A waterproof micro servo hangs in its mount by this upper housing, which also closes the gear room; 30,000 are needed yearly. Heights count from its lower joint, x from the case's centre. The mount takes a 29.5 x 14 mm body and ears 39.5 mm overall, undersides at 4.1 mm, with 4.6 mm holes 35.7 mm apart. The part below enters with a spigot of 27.24 x 11.74 mm, 1.85 mm high, with a 0.6 mm sealing cord round its foot. Four 1.7 mm screws rise to 4.65 mm at x ±12.55, y ±4.7. At x -6.7 an 11.1 mm wheel reaches 7.3 mm; above it a 10 x 2.5 mm bearing starts at 7.5 and carries up to 135 N, followed by a 7.6 x 0.2 mm PTFE washer and a 6 x 1 mm O-ring on the 6 mm shaft, whose spline starts at 12.0. Brass pin sockets, 3 x 1.2 mm, start at 7.45 (x 0.35) and 6.95 (x 6.35). A label of 5.6 x 8.4 mm, 0.1 mm thick, lies in the roof at x 4.8.

Glass-filled nylon, PA6-GF30, gives stiff ears and seats from one straight-pull mould, whose parting steps up from the joint to the ears.

The bearing sits in a round boss, 12.8 mm across at its top, which leaves about 1.4 mm of wall round the seat, but only 0.57 mm towards the nearer pin socket, whose brass backs it there. Above it a 7.7 mm bore squeezes the O-ring by 15 %, and a 6.3 mm lip closes in on the shaft. A solid beam across the roof ties the nearer pin socket to the bearing seat, so the gear forces close through a short path. Beyond the farther socket the roof slopes down, because nothing tall stands there.

The ears are 1.9 mm thick. Their holes break out through the tips, which the given length and pitch make unavoidable. The screws form threads in blind 1.35 mm holes, outside the sealing cord. Six notches in the boss carry no load.

The part in FreeCAD (millimetres):

```python
"""Top case. Its lower joint lies at z = 19.7: take that off z for heights above the joint."""

import math
import FreeCAD as App
import Part
from FreeCAD import Vector

LENGTH, WIDTH, CORNER_R = 29.5, 14.0, 1.4
WALL, DRAFT = 1.1, 0.5
SLOPE = math.tan(math.radians(DRAFT))
SEAM = 19.7
EDGE_R = 0.3
LEAD_IN = 0.2
SCREW_X, SCREW_Y = 12.55, 4.7
SCREWS = [(i * SCREW_X, j * SCREW_Y) for i in (-1, 1) for j in (-1, 1)]
PILOT_D = 1.35
PILOT_MOUTH = 1.72
PILOT_TOP = 25.2
EAR_LENGTH, EAR_LOW, EAR_HIGH, EAR_R = 39.5, 23.8, 25.7, 1.5
EAR_PITCH, EAR_HOLE, EAR_SLOT = 35.7, 4.6, 2.8
EJECTOR_D, EJECTOR_X, EJECTOR_Y, MARK_DEPTH = 2.8, 17.5, 4.95, 0.1
LEDGE, HIGH_LEDGE, ROOF, ROOF_WIDTH = 26.4, 28.0, 29.0, 12.7
RAMP_FOOT, RAMP_HEAD, RAMP_R = 1.8, -1.4, 2.0
SLOPE_HEAD, SLOPE_FOOT = 8.7, 13.2
END_HEAD, END_FOOT, ROOF_END, ROOF_END_R = -12.3, 26.2, -13.0, 0.8
BOSS_D, BOSS_TOP, CAP_D, CAP_TOP = 12.8, 30.6, 10.2, 31.6
NOTCHES, NOTCH_W, NOTCH_R, NOTCH_FLOOR = 6, 1.8, 5.6, 29.8
LABEL_X, LABEL_L, LABEL_W, LABEL_T, LABEL_R = 4.8, 5.6, 8.4, 0.1, 0.5
GLAND_W = 0.45
GLAND_H = 0.85
GLAND_LEAD = 0.1
SPIGOT_PLAY = 0.03
SPIGOT_CORNER = 1.8  # from a screw's axis to the spigot
MODULE = 0.3
PINION_2, WHEEL_3 = 9, 31  # teeth
PINION_3, OUTPUT = 11, 36


def centres(pinion, wheel):
    return MODULE * (pinion + wheel) / 2


OUTPUT_X = -6.7
MIDDLE_X = OUTPUT_X + centres(PINION_3, OUTPUT)
FAR_X = MIDDLE_X + centres(PINION_2, WHEEL_3)
END_PLAY = 0.05
BREAK = 0.1
SOCKET_D, SOCKET_L, SOCKET_BOSS_D = 3.0, 1.2, 4.8
SOCKET_SEAT_D = SOCKET_D - 0.03
SHIM_T = 0.1
GEAR_2_TOP = 26.5
STACK_TOP = 27.0
TOP_SOCKET, FAR_SOCKET = STACK_TOP + END_PLAY + SHIM_T, GEAR_2_TOP + END_PLAY + SHIM_T
GEAR_CEILING, CEILING, FAR_ROOM_W, OUTPUT_ROOM_D = 25.4, 27.85, 10.4, 11.35
UPPER_OUTSIDE, UPPER_WIDTH = 10.0, 2.5
UPPER_Z = 27.2
UPPER_TOP = UPPER_Z + UPPER_WIDTH
UPPER_SEAT_D = UPPER_OUTSIDE - 0.012
UPPER_RELIEF_D = 8.8
SEAL_D = 7.7
SEAL_TOP = 31.2
LIP_D = 6.3
UP = Vector(0, 0, 1)


def outline(corners):
    """A closed wire through (point, radius) corners, each rounded to its radius."""
    arcs = []
    for i, (point, radius) in enumerate(corners):
        back = (corners[i - 1][0] - point).normalize()
        ahead = (corners[(i + 1) % len(corners)][0] - point).normalize()
        half = back.getAngle(ahead) / 2
        reach = radius / math.tan(half)
        middle = point + (back + ahead).normalize() * (radius / math.sin(half) - radius)
        arcs.append((point + back * reach, middle, point + ahead * reach))
    edges = []
    for i, (start, middle, end) in enumerate(arcs):
        edges.append(Part.LineSegment(arcs[i - 1][2], start).toShape())
        if corners[i][1] > 0:
            edges.append(Part.Arc(start, middle, end).toShape())
    return Part.Wire(edges)


def rounded(length, width, radius, z, x=0.0):
    """A rounded rectangle about (x, 0) at height z"""
    a, b = length / 2, width / 2
    return outline([(Vector(x + i * a, j * b, z), radius) for i, j in ((-1, -1), (1, -1), (1, 1), (-1, 1))])


def tapered(length, width, radius, z, height, taper, x=0.0):
    """A rounded block that starts at z and narrows by the taper along its height."""
    inset = abs(height) * math.tan(math.radians(taper))
    return Part.makeLoft([rounded(length, width, radius, z, x),
                          rounded(length - 2 * inset, width - 2 * inset, radius - inset, z + height, x)], True, True)


def side_view(*corners):
    """A block across the whole width, from (x, z, radius) corners."""
    wire = outline([(Vector(x, -WIDTH, z), radius) for x, z, radius in corners])
    return Part.Face(wire).extrude(Vector(0, 2 * WIDTH, 0))


def octagon(length, width, corner, grow=0.0, z=0.0):
    """The inside outline of the case: its corners are cut off at a distance from the screws."""
    x, y = length / 2 + grow, width / 2 + grow
    reach = SCREW_X + SCREW_Y - (corner - grow) * math.sqrt(2)
    a, b = reach - y, reach - x
    points = [(x, -b), (x, b), (a, y), (-a, y), (-x, b), (-x, -b), (-a, -y), (a, -y)]
    return outline([(Vector(px, py, z), max(1.0 + grow, 0.4)) for px, py in points])


def spigot_outline(grow=0.0, z=0.0):
    inset = 2 * (WALL + SPIGOT_PLAY)
    return octagon(LENGTH - inset, WIDTH - inset, SPIGOT_CORNER, grow, z)


def gland():
    """The gasket's rebate, with a lead-in at its mouth"""
    return Part.makeLoft([spigot_outline(GLAND_W + GLAND_LEAD, SEAM),
                          spigot_outline(GLAND_W, SEAM + GLAND_LEAD),
                          spigot_outline(GLAND_W, SEAM + GLAND_H)], True, True)


def turned(profile, x=0.0):
    """A solid of revolution about the upright axis at x, from (diameter, z) points."""
    points = [Vector(x + d / 2, 0, z) for d, z in profile]
    section = Part.Face(Part.makePolygon(points + points[:1]))
    return section.revolve(Vector(x, 0, 0), UP, 360)


def top_rim(part):
    """The edges between a part's walls and the faces that look upward."""
    def normal_z(face):
        u0, u1, v0, v1 = face.ParameterRange
        return face.normalAt((u0 + u1) / 2, (v0 + v1) / 2).z

    tops = [edge for face in part.Faces if normal_z(face) > 0.3 for edge in face.Edges]
    walls = [edge for face in part.Faces if abs(normal_z(face)) < 0.3 for edge in face.Edges]
    return [edge for edge in tops if any(edge.isSame(other) for other in walls)]


def top_case_skin():
    shrink = 2 * SLOPE * (EAR_LOW - SEAM)

    shoulders = tapered(LENGTH, WIDTH - shrink, CORNER_R, EAR_LOW, ROOF - EAR_LOW, DRAFT)
    view = side_view((-LENGTH / 2, SEAM, 0), (LENGTH / 2, SEAM, 0), (LENGTH / 2, LEDGE, 0), (RAMP_FOOT, LEDGE, RAMP_R),
                     (RAMP_HEAD, HIGH_LEDGE, RAMP_R), (END_HEAD, HIGH_LEDGE, RAMP_R), (-LENGTH / 2, END_FOOT, 0))
    shoulders = shoulders.common(view).removeSplitter()
    shoulders = shoulders.makeFillet(EDGE_R, top_rim(shoulders))

    roof = tapered(LENGTH, ROOF_WIDTH, ROOF_END_R, ROOF, EAR_HIGH - ROOF, -1, ROOF_END + LENGTH / 2)
    view = side_view((SLOPE_HEAD, ROOF, RAMP_R), (0, ROOF, 0), (0, BOSS_TOP, 0), (LENGTH, BOSS_TOP, 0),
                     (LENGTH, EAR_LOW, 0), (SLOPE_FOOT, EAR_LOW, 0), (SLOPE_FOOT, LEDGE, 0))
    roof = roof.cut(view).removeSplitter()
    roof = roof.makeFillet(EDGE_R, [e for e in top_rim(roof) if e.CenterOfMass.z > LEDGE + 0.1])

    lean = math.tan(math.radians(2))
    boss = Part.makeCone(BOSS_D / 2 + (BOSS_TOP - LEDGE) * lean, BOSS_D / 2, BOSS_TOP - LEDGE, Vector(0, 0, LEDGE))
    cap = Part.makeCone(CAP_D / 2, CAP_D / 2 - (CAP_TOP - BOSS_TOP) * lean, CAP_TOP - BOSS_TOP, Vector(0, 0, BOSS_TOP))
    boss = boss.fuse(cap).removeSplitter()
    circles = [e for e in boss.Edges if isinstance(e.Curve, Part.Circle)]
    boss = boss.makeFillet(EDGE_R, [e for e in circles if abs(e.Curve.Radius - BOSS_D / 2) < 1e-4
                                    or abs(e.Curve.Center.z - CAP_TOP) < 1e-4])
    notch = Part.Face(rounded(3, NOTCH_W, 0.5, NOTCH_FLOOR, NOTCH_R + 1.5)).extrude(UP * (BOSS_TOP - NOTCH_FLOOR))
    boss = boss.cut([notch.rotated(Vector(0, 0, 0), UP, k * 360 / NOTCHES) for k in range(NOTCHES)])

    skin = tapered(EAR_LENGTH + shrink, WIDTH, EAR_R, SEAM, EAR_HIGH - SEAM, DRAFT)
    skin = skin.makeFillet(EDGE_R, [e for e in skin.Edges if e.CenterOfMass.z > EAR_HIGH - 0.01])
    skin = skin.fuse(shoulders).fuse(roof).removeSplitter()
    skin = skin.fuse(boss.translated(Vector(OUTPUT_X, 0, 0))).removeSplitter()
    below_ears = LENGTH / 2 - CORNER_R
    skin = skin.cut([Part.makeBox(10, 2 * WIDTH, 10, Vector(x, -WIDTH, EAR_LOW - 10))
                     for x in (-below_ears - 10, below_ears)])
    skin = skin.fuse(tapered(LENGTH, WIDTH - 2 * shrink, CORNER_R, EAR_LOW, SEAM - EAR_LOW, DRAFT)).removeSplitter()

    cuts = []
    for i in (-1, 1):
        cuts.append(Part.makeCylinder(EAR_HOLE / 2, EAR_HIGH - EAR_LOW, Vector(i * EAR_PITCH / 2, 0, EAR_LOW)))
        cuts.append(Part.makeBox(EAR_HOLE, EAR_SLOT, EAR_HIGH - EAR_LOW,
                                 Vector(i * EAR_LENGTH / 2 - EAR_HOLE / 2, -EAR_SLOT / 2, EAR_LOW)))
        for j in (-1, 1):
            cuts.append(Part.makeCylinder(EJECTOR_D / 2, MARK_DEPTH, Vector(i * EJECTOR_X, j * EJECTOR_Y, EAR_LOW)))
    label = rounded(LABEL_L + 0.2, LABEL_W + 0.2, LABEL_R + 0.1, ROOF - LABEL_T, LABEL_X)
    cuts.append(Part.Face(label).extrude(UP * LABEL_T))
    return skin.cut(cuts).removeSplitter()


def top_case_room():
    """The gear room, with the seats of bearing, shaft ring and pin sockets"""
    far_outline = octagon(LENGTH - 4 * WALL - 2, FAR_ROOM_W, SPIGOT_CORNER + 0.6, z=GEAR_CEILING)
    far_room = Part.Face(far_outline).extrude(UP * (CEILING - GEAR_CEILING))
    head = SLOPE_HEAD + 0.2
    foot = head + (CEILING - GEAR_CEILING) * (SLOPE_FOOT - SLOPE_HEAD) / (ROOF - LEDGE)
    # A beam across the roof ties the middle socket to the bearing's seat.
    beam = MIDDLE_X + SOCKET_BOSS_D / 2
    far_room = far_room.common(side_view((OUTPUT_X, GEAR_CEILING, 0), (foot, GEAR_CEILING, 0), (head, CEILING, 0),
                                         (beam, CEILING, 0), (beam, UPPER_Z, 0), (OUTPUT_X, UPPER_Z, 0)))
    far_room = far_room.cut(Part.makeCylinder(SOCKET_BOSS_D / 2, SOCKET_L, Vector(FAR_X, 0, FAR_SOCKET + END_PLAY)))

    room = Part.makeLoft([spigot_outline(SPIGOT_PLAY, SEAM),
                          spigot_outline(SPIGOT_PLAY - SLOPE * (GEAR_CEILING - SEAM), GEAR_CEILING)], True, True)
    mouth = UPPER_TOP + BREAK
    seats = turned([(0, GEAR_CEILING), (OUTPUT_ROOM_D, GEAR_CEILING), (OUTPUT_ROOM_D, UPPER_Z), (UPPER_SEAT_D + 2 * LEAD_IN, UPPER_Z),
                    (UPPER_SEAT_D, UPPER_Z + LEAD_IN), (UPPER_SEAT_D, UPPER_TOP), (UPPER_RELIEF_D, UPPER_TOP), (UPPER_RELIEF_D, mouth),
                    (SEAL_D + 2 * LEAD_IN, mouth), (SEAL_D, mouth + 1.5 * LEAD_IN), (SEAL_D, SEAL_TOP), (LIP_D, SEAL_TOP), (LIP_D, CAP_TOP), (0, CAP_TOP)],
                   OUTPUT_X)
    parts = [far_room, gland(), seats]
    for x, z in ((MIDDLE_X, TOP_SOCKET), (FAR_X, FAR_SOCKET)):
        parts.append(Part.makeCylinder(SOCKET_SEAT_D / 2, SOCKET_L, Vector(x, 0, z)))
    # The screws form their threads above the gasket's rebate.
    for x, y in SCREWS:
        parts.append(Part.makeCone(PILOT_D / 2 + 0.03, PILOT_D / 2 - 0.03, PILOT_TOP - SEAM, Vector(x, y, SEAM)))
        parts.append(Part.makeCylinder(PILOT_MOUTH / 2, GLAND_H, Vector(x, y, SEAM)))
        parts.append(Part.makeCone(PILOT_MOUTH / 2, PILOT_D / 2, LEAD_IN, Vector(x, y, SEAM + GLAND_H)))
    return room.multiFuse(parts).removeSplitter()


case = top_case_skin().cut(top_case_room()).removeSplitter()

result = case
Part.show(result)
```
